An open wheel, 250 mm across, has a propeller turning inside it. This part is the wheel's flat inboard side: it ties hub, rim and drive gear together and keeps them concentric. Eight are needed a year.

From the wheel's axis:

- Hub: a round boss, 47.9 mm across, with three spokes 7 mm wide at 120°. Each spoke takes 2.9 mm screws at radii of 32, 68 and 100 mm.
- Rim: six posts at a radius of 111 mm, every 60° from a spoke, each with a 2.9 mm screw.
- Drive gear: lies on the inboard face, over the posts. Three 3 mm dowels at a radius of 111 mm, 4° past every second post, starting with the one at 60°, set its place.
- Tread: a band with a 244 mm bore, cemented on the edge.
- Propeller: 203 mm across. Its air passes through this part.
- Loads: 45 N at the tread, 40 N at the gear's teeth.

Run-out between hub and gear would spoil the gear's mesh, so both should be located by one plate cut in one clamping. I rout it from 2 mm phenolic laminate, with a 48 mm bore for the hub's boss and reamed holes for the three dowels. The 244 mm outer edge centres the tread in the same way.

Air decides the rest. The ring's bore is 210 mm, 3.5 mm clear of the propeller's tips. The three arms lie on the spokes and are 10 mm wide, only 3 mm more than the spokes, so they close about 7% of the open area.

Drive torque passes from gear to tread within the ring, so the arms mainly carry the wheel's load, together with the spokes behind them.

Between the posts, 18 curved slots take out a fifth of the ring. They are 5.5 mm wide in a 17 mm band. Inside corners at the arms have 4 mm radii against cracking.

CAD program (CadQuery, mm):

```python
"""Spider. The inboard ring, with three arms that back the spokes."""

import math
import cadquery as cq

PLATE = 2
CLEAR = 3.2
DOWEL_D = 3
RIM_R = 122
BORE_R = 105
RING_POST_R = 111
RING_SLOT_W, RING_SLOT_ARC, RING_SLOT_STEP = 5.5, 10.5, 16.5
GEAR_DOWEL_TURN = 4
HUB_BOSS_R = 24
HUB_BASE_R = 28
SPOKE_T = 7
SPOKE_SCREW_R = (32, 68, 100)


def polar(radius, angle):
    return radius * math.cos(math.radians(angle)), radius * math.sin(math.radians(angle))


def circle_of(radius, count, start=0):
    return [polar(radius, start + 360 * k / count) for k in range(count)]


RING_POSTS = circle_of(RING_POST_R, 6)
GEAR_DOWELS = circle_of(RING_POST_R, 3, 60 + GEAR_DOWEL_TURN)
SPOKE_SCREWS = [p for r in SPOKE_SCREW_R for p in circle_of(r, 3)]


def arc_slot(radius, middle, arc, width):
    inner, outer = radius - width / 2, radius + width / 2
    start, end = middle - arc / 2, middle + arc / 2
    return (
        cq.Workplane("XY")
        .moveTo(*polar(inner, start))
        .threePointArc(polar(inner, middle), polar(inner, end))
        .tangentArcPoint(polar(outer, end), relative=False)
        .threePointArc(polar(outer, middle), polar(outer, start))
        .tangentArcPoint(polar(inner, start), relative=False)
        .close()
        .extrude(PLATE)
    )


hub = cq.Workplane("XY").circle(HUB_BASE_R + 2).extrude(PLATE)
arms = (
    cq.Workplane("XY")
    .polarArray(BORE_R / 2 + 1, 0, 360, 3)
    .box(BORE_R, SPOKE_T + 3, PLATE, centered=(True, True, False))
)

# The corners where the arms meet the hub and the ring
inside_rim = cq.selectors.BoxSelector((-RING_POST_R, -RING_POST_R, -1), (RING_POST_R, RING_POST_R, PLATE + 1))

spider = (
    cq.Workplane("XY")
    .circle(RIM_R)
    .circle(BORE_R)
    .extrude(PLATE)
    .union(hub)
    .union(arms)
    .edges("|Z")
    .edges(inside_rim)
    .fillet(4)
)

spider = (
    spider.faces(">Z")
    .workplane(origin=(0, 0, 0))
    .hole(2 * HUB_BOSS_R)
    .pushPoints(GEAR_DOWELS)
    .hole(DOWEL_D)
    .pushPoints(RING_POSTS + SPOKE_SCREWS)
    .hole(CLEAR)
)

# Three curved slots between each two posts.
for k in range(6):
    for step in (-1, 0, 1):
        spider = spider.cut(arc_slot(RING_POST_R, 60 * k + 30 + step * RING_SLOT_STEP, RING_SLOT_ARC, RING_SLOT_W))

result = spider
```
